A wheeled robot's welded frame needs three identical cross members. Measure everything from the member's middle.

- Its ends are flush with the outer faces of the frame's sides, which are 497.6 mm apart.
- Two members rest on 30 mm square posts centred 233.8 mm to each side. Each carries two 30 mm wide bars on top, centred at 104 mm to each side.
- The third has a 30 mm square rail against its front face at 233.8 mm to each side, and a 6 mm plate against its rear face from 100 mm outwards.
- A push on the robot's mast puts 230 N, up or down, on the member at each bar.
- Kerbs put up to 500 N on the third member at 200 mm to each side.
- The robot lives outdoors.
- 300 are needed a year.

One plain length can serve all three places if every face is flat and the ends are square. I take S235 square tube, 30 × 30 × 1.5 mm, sawn to 497.6 mm. It matches the width of posts and rails, so the weld faces line up, and it needs no holes.

The bars decide the bending: 230 N at 129.8 mm from a post gives 30 N m. With a section modulus of about 1,480 mm³ that is 20 MPa, far below the steel's 235 MPa. The kerb load acts only 33.8 mm from a rail and gives 17 N m. The section has strength to spare, and the 1.5 mm wall keeps a member at about 0.65 kg. Steel welds directly to the rest of the frame and is coated with it.

The part in CadQuery (millimetres):

```python
"""Cross tube. It runs along z from one end at z = 0, so the member's middle lies at z = 248.8."""

import cadquery as cq

SKIN = 1.2
WALL_X = 250  # half width between the wheels
TUBE, TUBE_WALL, TUBE_R = 30, 1.5, 2.5
FRAME_X = WALL_X - SKIN


def frame_tube(length):
    bore = TUBE - 2 * TUBE_WALL
    inside = (
        cq.Workplane("XY")
        .rect(bore, bore)
        .extrude(length)
        .edges("|Z")
        .fillet(TUBE_R - TUBE_WALL)
    )
    return (
        cq.Workplane("XY")
        .rect(TUBE, TUBE)
        .extrude(length)
        .edges("|Z")
        .fillet(TUBE_R)
        .cut(inside)
    )


result = frame_tube(2 * FRAME_X)
```
